- Turns on a robot's base and carries the upper arm in a fork; cables pass up through it.
- Datum: the vertical axis J1 and the bench, z = 0; x forward, y left.
- Below: J1's output face at z = 198, 90 across; eight M5 threads on a 66 circle, cable hole in the middle, grease hole 27 in front of the axis. A 125 × 140 × 7 lip seal runs on the base just above z = 153.
- A fixed dog reaches 62 from J1 at z = 186 to 190. A bumper 11 across and 6 long must meet it.
- Above: the horizontal axis J2 at x = 75, z = 330. The arm's barrel is 120 across and 154 wide, and swings from 60° back to 140° forward.
- Left of the barrel: J2's output face at y = 78, eight M6 threads on a 58 circle, centred by a 24 mm hub and clocked by a 6 mm dowel on the same circle.
- Right: a hollow journal with a 48 mm land and a 70 mm flange, passing the harness. An M4 screw each holds the harness's clip and the earth wire to this cheek.
- J2's stop: an M8 screw through the right cheek, 42 straight above J2. Its end runs in a groove of the barrel, 8.5 deep, between two buffers.
- Peak torques: J1 127 N m, J2 178 N m.
- Washed down, IP67. 3000 a year.

Two cheeks on a drum hold the barrel from both sides, with 1 mm of play at each. The left cheek takes the torque, and the right one supports the journal and lets the harness in.

It is cast in A356 in a gravity die. Sand cores form the inside and the gap of the fork, which no steel core could leave in one pull. The cheeks are 5 mm thick, 7 beside the room over J1 and 8 where J2's parts seat. J2's peak puts 178 / (8 × 0.029) = 770 N on each M6 screw.

Each cheek is a shallow tray with its rim at y = ±103. Screw heads lie in it under a cover, and at the right the harness too. The floor over J1 is 8 thick. An 80 mm opening above it passes a driver to all eight M5 screws, and a pressed cap shuts it.

The dog lies below the floor, so a lug on the drum's wall comes down to z = 191 to seat the bumper.

CAD program (build123d, mm):

```python
"""Turret."""

import math
from collections import namedtuple
from functools import cache
from build123d import *

SHOULDER_X, SHOULDER_Z = 75, 330
FRONT = (1, 0, 0)
LEFT = (0, 1, 0)
RIGHT = (0, -1, 0)
UP = (0, 0, 1)
DOWN = (0, 0, -1)
ORIGIN = (0, 0, 0)
STOCK = 2  # on the machined faces of castings
WALL = 5
DRAFT = math.tan(math.radians(1.5))
LEAD_IN = 0.5
TIGHT = 0.02
FLOAT = 0.2  # round a stub, which finds the axis before its screws are drawn tight
PITCH = {3: 0.5, 4: 0.7, 5: 0.8, 6: 1, 8: 1.25, 10: 1, 12: 1}  # M10 x 1 and M12 x 1 are the threads of air fittings and sockets
CLEAR = {3: 3.4, 4: 4.5, 5: 5.5, 6: 6.6, 10: 11}
Round = namedtuple("Round", "u v r")  # in an outline: an arc about this centre; a plain (u, v, r) is a rounded corner
Reducer = namedtuple("Reducer", "size ratio rated peak od flange pcd angles screw sunk pilot back nose out_d length out_pcd out_n out_screw out_bore hub bore grams")
RED_J1 = Reducer(25, 50, 72, 127, 110, 22, 101, range(15, 360, 30), 4, 0, 84, 8, 0, 90, 34, 66, 8, 5, 30, 46, 30, (950, 780, 330))
RED_J2 = Reducer(25, 80, 113, 178, 112, 14, 104, range(0, 360, 24), 4, 0, 84, 6, 8, 80, 30, 58, 8, 6, 24, 28, 0, (800, 560, 140))
RED_J3 = Reducer(20, 80, 61, 96, 92, 16, 82, range(0, 360, 45), 4, 0, 66, 8, 0, 72, 27, 62, 8, 4, 46.1, 46, 30, (520, 360, 220))
RED_J4 = Reducer(17, 50, 34, 44, 80, 16, 72, range(0, 360, 45), 3, 0, 62, 7, 0, 62, 28, 42, 6, 4, 19, 33, 19, (340, 290, 110))
RED_J5 = Reducer(17, 80, 19, 29, 72, 16, 64, (45, 90, 135, 225, 270, 315), 3, 6, 56, 2, 0, 56, 16.5, 48, range(0, 360, 45), 3, 30, 20, 6, (220, 140, 40))
RED_J6 = Reducer(17, 50, 18, 23, 66, 20, 57, range(30, 360, 60), 3, 6, 48, 2, 0, 46, 21, 30, (76, 104, 166, 194, 256, 284), 3, 12, 14, 0, (250, 120, 40))
GREASE_WAY = {RED_J1: (27, 0), RED_J2: (0, 0), RED_J3: (31, 90), RED_J4: (19, 0), RED_J5: (19.5, 22.5), RED_J6: (0, 0)}  # radius and angle, on the output face
Hub = namedtuple("Hub", "d depth wall seat flange flange_t bore")  # passes a fork's left cheek, which is wall thick, and centres the reducer's output
HUBS = {RED_J2: Hub(24, 5, 8, 73, 69, 2, 0), RED_J3: Hub(52, 3, 8, 73, 72, 2, 47), RED_J5: Hub(30, 5.5, 4, 56, 55, 1.5, 24)}
DOWEL = 6
Stub = namedtuple("Stub", "bore seat land housing width seal wall length flange flange_t pcd screw cord")
STUB = Stub(38, 45, 48, 58, 7, 4, 8, 22, 70, 4, 59, 4, 1.5)  # J2 and J3, in a 6809 bearing
J1_SEAT, J1_SEAL = 164, (125, 140, 7)
DRUM_R, DRUM_Z, TURRET_TOP = 74.5, 153, 262
J1_FACE = J1_SEAT + RED_J1.length
TURRET_FLOOR = J1_FACE + 8
TURRET_PAD, TURRET_RIM = 78, 103
CHEEK = [(60, 184, 10), Round(SHOULDER_X, SHOULDER_Z, 60), (-58, 245, 20), (-58, 192, 10)]
CHEEK_SCREWS = [(54, 191), (94, 255), (129, 333), (101, 377), (42, 373), (9, 328), (-51, 243), (-50, 198)]
Bumper = namedtuple("Bumper", "screw bush d length")  # a urethane sleeve on a steel bush
J1_BUMPER = Bumper(5, 8, 11, 6)
J1_STOP = (61, 0, J1_FACE - 7)
J1_LUG_R, J1_LUG_W = 56, 13  # on the drum's wall; it brings the bumper's seat down to the dog
J2_STOP_R = 42
J2_STOP_SCREW = 8


def side(y):
    """The plane across Y, with u along X and v along Z."""
    return Plane.XZ.offset(-y)


def level(z):
    return Plane.XY.offset(z)


def seat(at, way, turn=0):
    """The place at a point with its Z along way. Its X is the link's X (Y, on an axis along X), turned by turn."""
    return Plane(at, x_dir=LEFT if abs(Vector(way).X) > 1e-6 else FRONT, z_dir=way).location * Rot(0, 0, turn)


def point(place, at=ORIGIN):
    return tuple(round(v, 4) for v in (place * Pos(*at)).position)


def heading(place, way=UP):
    return tuple(round(v, 6) for v in (place * Pos(*way)).position - place.position)


def shifted(at, way, by):
    return tuple(Vector(at) + Vector(way) * by)


def against(way):
    return tuple(-v for v in way)


def bolt_circle(at, way, pcd, angles):
    """Points on a circle about an axis; angles is a list of them, or their number."""
    angles = [(k + 0.5) * 360 / angles for k in range(angles)] if isinstance(angles, int) else angles
    return [point(seat(at, way, angle), (pcd / 2, 0, 0)) for angle in angles]


def on_plane(plane, spots):
    return [point(plane.location, (u, v, 0)) for u, v in spots]


def oblong(u0, v0, u1, v1, r):
    return [(u0, v0, r), (u1, v0, r), (u1, v1, r), (u0, v1, r)]


def corner_arcs(corners, inset):
    """Start, middle and end of the arc at each corner of an outline (anticlockwise) that is drawn in by inset."""
    lines = []
    for a, b in zip(corners, corners[1:] + corners[:1]):
        ra, rb = (c.r if isinstance(c, Round) else 0 for c in (a, b))
        angle = math.atan2(b[1] - a[1], b[0] - a[0]) - math.acos((ra - rb) / math.dist(a[:2], b[:2]))
        normal = Vector(math.cos(angle), math.sin(angle))
        lines.append((normal, normal.dot(Vector(a[:2])) + ra - inset))
    arcs = []
    for corner, (n0, d0), (n1, d1) in zip(corners, lines[-1:] + lines, lines):
        turn = n0.cross(n1).Z
        if isinstance(corner, Round):
            r, centre, middle = corner.r - inset, Vector(corner[:2]), Vector(n1.Y - n0.Y, n0.X - n1.X)
        else:
            sign = math.copysign(1, turn)
            r, middle = sign * max(corner[2] - sign * inset, min(corner[2] / 2, 4)), n0 + n1
            centre = Vector((d0 - r) * n1.Y - (d1 - r) * n0.Y, (d1 - r) * n0.X - (d0 - r) * n1.X) / turn
        arcs.append([centre + n.normalized() * r for n in (n0, middle, n1)])
    return arcs


def outline(corners, inset=0.0, halved=False):
    """A face of straight lines and tangent arcs round the corners; halved: each arc in two edges."""
    arcs = [Edge.make_three_point_arc(*arc) for arc in corner_arcs(corners, inset)]
    edges = []
    for arc, after in zip(arcs, arcs[1:] + arcs[:1]):
        edges += [arc.trim(0, 0.5), arc.trim(0.5, 1)] if halved else [arc]
        edges.append(Edge.make_line(arc @ 1, after @ 0))
    return Face(Wire(edges))


def slab(corners, on, *levels, mode=Mode.ADD):
    """An outline carried through levels (height, inset): a drafted extrusion."""
    return loft([on(height) * outline(corners, inset) for height, inset in levels], ruled=True, mode=mode)


def prism(corners, on, start, end, inset=0.0, mode=Mode.ADD):
    return extrude(on(start) * outline(corners, inset), abs(end - start), dir=on(end).origin - on(start).origin, mode=mode)


def parted(rim, reach, inset=0.0):
    """Levels for a slab that is drafted both ways from the parting at y = 0 and has its own size at the rim."""
    return [(y, inset + (abs(y) - rim) * DRAFT) for y in (-reach, 0, reach)]


def turned(profile, at=ORIGIN, way=UP, mode=Mode.ADD):
    """A profile of (radius, height) revolved about an axis."""
    section = Face(Wire.make_polygon([(r, 0, z) for r, z in profile]))
    return revolve(seat(at, way, 37) * section, Axis(at, way), mode=mode)


def rods(points, way, d, start, end, taper=0.0, mode=Mode.ADD):
    """Round bosses or holes, from start to end along way; they narrow toward the end by taper."""
    length = end - start
    rod = Solid.make_cone(d / 2, d / 2 - taper * length, length) if taper else Solid.make_cylinder(d / 2, length)
    add([seat(shifted(at, way, start), way, 37) * rod for at in points], mode=mode)


def block(low, high, mode=Mode.ADD):
    add(Solid.make_box(*(b - a for a, b in zip(low, high)), Plane(low)), mode=mode)


Facing = namedtuple("Facing", "at way")
Bore = namedtuple("Bore", "at way d depth fit", defaults=[False])
Spot = namedtuple("Spot", "points way d height")
Spigot = namedtuple("Spigot", "at way d height")
Pocket = namedtuple("Pocket", "low high way r flanks", defaults=[False])
Drilled = namedtuple("Drilled", "points way d depth sink", defaults=[0])
Reamed = namedtuple("Reamed", "points way d depth")
Tapped = namedtuple("Tapped", "points way d depth")
Teeth = namedtuple("Teeth", "at way count r width depth face")
BeltTeeth = namedtuple("BeltTeeth", "at way count belt")
ArcSlot = namedtuple("ArcSlot", "at way r start end width depth")


def belt_groove(belt, teeth):
    """Half an HTD groove on +X: the centres of its round root and of its tip radius, and the direction square to the flank that joins them."""
    r, flank = pulley_r(belt, teeth), math.radians(belt.flank)
    root, along, normal = Vector(r - belt.groove_depth + belt.groove / 2, 0), Vector(math.cos(flank), math.sin(flank)), Vector(-math.sin(flank), math.cos(flank))
    start = root + normal * (belt.groove / 2 + belt.tip)
    run = math.sqrt(start.dot(along) ** 2 - start.dot(start) + (r - belt.tip) ** 2) - start.dot(along)
    return root, start + along * run, normal


def groove_face(belt, teeth):
    root, tip, normal = belt_groove(belt, teeth)
    out, bottom = tip.normalized(), root - Vector(belt.groove / 2, 0)
    upper = [root + normal * belt.groove / 2, tip - normal * belt.tip, tip + (out - normal).normalized() * belt.tip, tip + out * belt.tip, tip + out * (belt.tip + 1)]
    lower = [Vector(p.X, -p.Y) for p in upper]
    edges = [Edge.make_three_point_arc(lower[0], bottom, upper[0]), Edge.make_line(lower[-1], upper[-1])]
    for p in (upper, lower):
        edges += [Edge.make_line(*p[:2]), Edge.make_three_point_arc(*p[1:4]), Edge.make_line(*p[3:])]
    return Face(Wire(edges))


def machine(cuts):
    """Takes a list of cuts off the part that is being built."""
    off = Mode.SUBTRACT
    for cut in cuts:
        match cut:
            case Facing(at, way):
                rods([at], way, 900, 0, 30, mode=off)
            case Bore(at, way, d, depth, fit):
                mouth = [(d / 2, -LEAD_IN), (d / 2 + LEAD_IN, 0)] if fit else [(d / 2, 0)]
                turned([(0, -depth), (d / 2, -depth), *mouth, (0, 0)], at, way, off)
            case Spot(points, way, d, height):
                rods(points, way, d, 0, height, mode=off)
            case Spigot(at, way, d, height):
                turned([(d / 2 - LEAD_IN, 0), (d / 2, -LEAD_IN), (d / 2, -height), (d / 2 + 16, -height), (d / 2 + 16, 0)], at, way, off)
            case Pocket(low, high, way, r, _):
                box = Solid.make_box(*(b - a for a, b in zip(low, high)), Plane(low))
                add(box.fillet(r, box.edges().filter_by(Axis(ORIGIN, way))), mode=off)
            case Drilled(points, way, d, depth, sink):
                rods(points, way, d, -depth, 0, mode=off)
                if sink:
                    rods(points, against(way), sink, 0, (sink - d) / 2 + 0.1, 1, off)
            case Teeth(at, way, count, r, width, depth, face):
                with BuildSketch(Plane(seat(at, way)), mode=Mode.PRIVATE) as grooves:
                    with PolarLocations(r - depth + width, count):
                        SlotOverall(2 * width, width)
                extrude(grooves.sketch, -face, mode=off)
            case BeltTeeth(at, way, count, belt):
                with BuildSketch(Plane(seat(at, way)), mode=Mode.PRIVATE) as grooves:
                    with PolarLocations(0, count):
                        add(groove_face(belt, count))
                extrude(grooves.sketch, belt.face, dir=against(way), mode=off)
            case ArcSlot(at, way, r, start, end, width, depth):
                with BuildSketch(Plane(seat(at, way)), mode=Mode.PRIVATE) as slot:
                    SlotArc(Edge.make_circle(r, start_angle=start, end_angle=end), width)
                extrude(slot.sketch, depth, dir=against(way), mode=off)
            case Reamed(points, way, d, depth):
                rods(points, way, d, -depth, 0, mode=off)
                rods(points, against(way), d + 2 * LEAD_IN, 0, LEAD_IN + 0.1, 1, off)
            case Tapped(points, way, d, depth):
                core, floor = (d - PITCH[d]) / 2, -depth - 2 * PITCH[d]
                hole = turned([(0, floor), (core, floor), (core, -depth), (d / 2, -depth), (d / 2, 0.01), (0, 0.01)], mode=Mode.PRIVATE)
                add([seat(at, way) * hole for at in points], mode=off)


def pulley_r(belt, teeth):
    return teeth * belt.pitch / (2 * math.pi) - belt.offset


def output_holes(red, at, way):
    return bolt_circle(at, way, red.out_pcd, red.out_n)


def output_dowel(red, at, way):
    return bolt_circle(at, way, red.out_pcd, [0])


def grease_hole(red, at, way):
    radius, angle = GREASE_WAY[red]
    return bolt_circle(at, way, 2 * radius, [angle])


def hub_seat(red, at):
    """In a left cheek: the seat and the bore for a pilot hub, and the ways for the output's screws, dowel and grease."""
    hub = HUBS[red]
    through = hub.wall + STOCK + 1
    return [Spot([at], LEFT, hub.seat, 5), Bore(at, LEFT, hub.d, through, True), Drilled(output_holes(red, at, LEFT), LEFT, CLEAR[red.out_screw], through),
            *([Drilled(grease_hole(red, at, LEFT), LEFT, CLEAR[4], through)] if hub.bore else []), *([] if red is RED_J5 else [Reamed(output_dowel(red, at, LEFT), LEFT, DOWEL - TIGHT, through)])]


def stub_seat(s, at):
    """The bore for a stub in a right cheek, with a recess that squeezes its O-ring by a fifth."""
    return [Bore(at, RIGHT, s.land + FLOAT, s.wall + STOCK + 1), Bore(at, RIGHT, s.land + 2.6 * s.cord, 0.8 * s.cord)]


def j2(y):
    """A point of J2 in the turret."""
    return (SHOULDER_X, y, SHOULDER_Z)


TURRET_BODY = [(68, J1_FACE), (79, 226), (50, TURRET_TOP), (-90, TURRET_TOP), (-90, J1_FACE)]
TURRET_SEAT = TURRET_PAD + STUB.wall
TURRET_SCREWS = {RIGHT: CHEEK_SCREWS, LEFT: [(x, z) for x, _, z in bolt_circle(j2(0), LEFT, 86, range(12, 360, 90))]}
TURRET_POST, TURRET_EARTH = (10, -TURRET_SEAT, 258), (-22, -TURRET_SEAT, 258)
J2_STOP = (SHOULDER_X, -TURRET_SEAT, SHOULDER_Z + J2_STOP_R)
TURRET_CUTS = [
    Facing((0, 0, DRUM_Z), DOWN),
    Bore((0, 0, DRUM_Z), DOWN, J1_SEAL[1], J1_SEAL[2] + 1, True),
    Spot([(0, 0, J1_FACE - 3)], DOWN, 106, 4),
    Bore((0, 0, J1_FACE - 3), DOWN, RED_J1.out_d, 3, True),
    Bore((0, 0, TURRET_TOP + 3), UP, 80, 9),
    Spot([(0, 0, TURRET_FLOOR)], UP, 77, TURRET_TOP - TURRET_FLOOR),
    Drilled(output_holes(RED_J1, (0, 0, J1_FACE), DOWN), DOWN, CLEAR[5], 9),
    Tapped(grease_hole(RED_J1, (0, 0, J1_FACE), DOWN), DOWN, 4, 12),
    Spot([J1_STOP], DOWN, 14, 3),
    Tapped([J1_STOP], DOWN, J1_BUMPER.screw, 11.5),
    Facing(j2(TURRET_RIM), LEFT),
    *hub_seat(RED_J2, j2(TURRET_SEAT)),
    Tapped(on_plane(side(TURRET_RIM), TURRET_SCREWS[LEFT]), LEFT, 3, 8),
    Facing(j2(-TURRET_RIM), RIGHT),
    Spot([j2(-TURRET_SEAT)], RIGHT, 73, 4),
    Spot([TURRET_POST, TURRET_EARTH, J2_STOP], RIGHT, 15, 4),
    *stub_seat(STUB, j2(-TURRET_SEAT)),
    Tapped([*bolt_circle(j2(-TURRET_SEAT), RIGHT, STUB.pcd, 4), TURRET_POST, TURRET_EARTH], RIGHT, 4, STUB.wall + STOCK + 2),
    Tapped([J2_STOP], RIGHT, J2_STOP_SCREW, STUB.wall + STOCK + 3),
    Tapped(on_plane(side(-TURRET_RIM), CHEEK_SCREWS), RIGHT, 4, 9),
    Pocket((5, -TURRET_PAD, SHOULDER_Z - 51), (145, TURRET_PAD, SHOULDER_Z + 62), UP, 10, True),
]


@cache
def turret_skin():
    inner = TURRET_PAD + STOCK
    with BuildPart() as cheeks:
        slab(CHEEK, side, *[(y, (y - TURRET_RIM) * DRAFT) for y in (inner, TURRET_RIM + STOCK)])
        fillet(cheeks.faces().sort_by(Axis.Y)[0].edges(), 3)
        mirror(about=Plane.XZ)
    with BuildPart() as drum:
        turned([(0, DRUM_Z - STOCK), (DRUM_R, DRUM_Z - STOCK), (DRUM_R, 244), (50, TURRET_TOP - 1), (0, TURRET_TOP - 1)])
        block((0, -90, 222), (90, 90, 270), Mode.SUBTRACT)
    with BuildPart() as skin:
        slab(CHEEK, side, *parted(TURRET_RIM, TURRET_RIM + STOCK))
        slab([(x, z, 8) for x, z in TURRET_BODY], side, *parted(inner, inner + 5), mode=Mode.INTERSECT)
        add(cheeks.part)
        add(drum.part)
        for way in (LEFT, RIGHT):
            rods([j2(0)], way, 100, TURRET_PAD - STOCK, inner + 1)
    return skin.part


@cache
def turret_casting():
    floor, reach = TURRET_SEAT - 1, TURRET_RIM + STOCK + 3
    with BuildPart() as casting:
        add(turret_skin())
        for way in (LEFT, RIGHT):
            with BuildPart(mode=Mode.SUBTRACT):
                slab(CHEEK, side, (way[1] * floor, WALL + 0.3), (way[1] * reach, WALL - 0.3))
                rods(on_plane(side(0), TURRET_SCREWS[way]), way, 12 if way == RIGHT else 10, floor, reach, DRAFT, Mode.SUBTRACT)
                rods([j2(0)], way, 71, floor, TURRET_SEAT + STOCK, DRAFT, Mode.SUBTRACT)
        # the room round the J1 reducer, the cable's way up, and the opening over the output screws
        skirt = J1_SEAL[1] / 2 - STOCK
        turned([(0, DRUM_Z - 5), (skirt, DRUM_Z - 5), (skirt, DRUM_Z + 11), (DRUM_R - 6, DRUM_Z + 15), (DRUM_R - 6, J1_FACE - 4), (DRUM_R - 10, J1_FACE - 1), (52, J1_FACE - 1),
                (51, J1_FACE - 5), (43, J1_FACE - 5), (42, J1_FACE - 2), (15, J1_FACE - 2), (15, J1_FACE + 3), (22, TURRET_FLOOR + 3), (36, TURRET_FLOOR + 6), (36, TURRET_TOP + 6),
                (0, TURRET_TOP + 6)], mode=Mode.SUBTRACT)
        with BuildPart(mode=Mode.SUBTRACT):
            inside = [(62, TURRET_FLOOR - 1, 5), (71, 225, 8), (46, TURRET_TOP - 7, 8), (-42, TURRET_TOP - 7, 8), (-52, 241, 8), (-52, TURRET_FLOOR - 1, 5)]
            prism(inside, side, -TURRET_PAD, TURRET_PAD)
            prism(oblong(-40, TURRET_FLOOR + 1, 44, TURRET_TOP - 9, 8), side, -floor - 2, -TURRET_PAD + 2)
            with BuildPart():
                turned([(0, TURRET_FLOOR + 1), (DRUM_R - 6, TURRET_FLOOR + 1), (DRUM_R - 6, 240), (50, 253), (0, 253)])
                block((-38, -90, 190), (90, 90, 270), Mode.SUBTRACT)
            rods([ORIGIN], UP, 76, TURRET_FLOOR - 1, TURRET_FLOOR + STOCK, DRAFT, Mode.SUBTRACT)
        rods([TURRET_POST, TURRET_EARTH], RIGHT, 11, -14, STOCK)
        rods([J2_STOP], RIGHT, 14, -3, STOCK, DRAFT)
        prism(oblong(J1_LUG_R, -J1_LUG_W / 2, DRUM_R - 1, J1_LUG_W / 2, 4), level, J1_STOP[2] + 0.5, TURRET_FLOOR + 1)
        rods([J1_STOP], DOWN, J1_BUMPER.bush + 1.5, -1, STOCK, DRAFT)
        rods([j2(0)], RIGHT, STUB.land - 2 * STOCK, 70, 95, mode=Mode.SUBTRACT)
    return casting.part


def end(on, by, frame, at, out, row=None, **more):
    return {"on": on, "by": by, "at": point(frame, at), "out": heading(frame, out), **({"row": heading(frame, row)} if row else {}), **more}


with BuildPart() as turret:
    add(turret_casting())
    machine(TURRET_CUTS)

result = turret.part
```
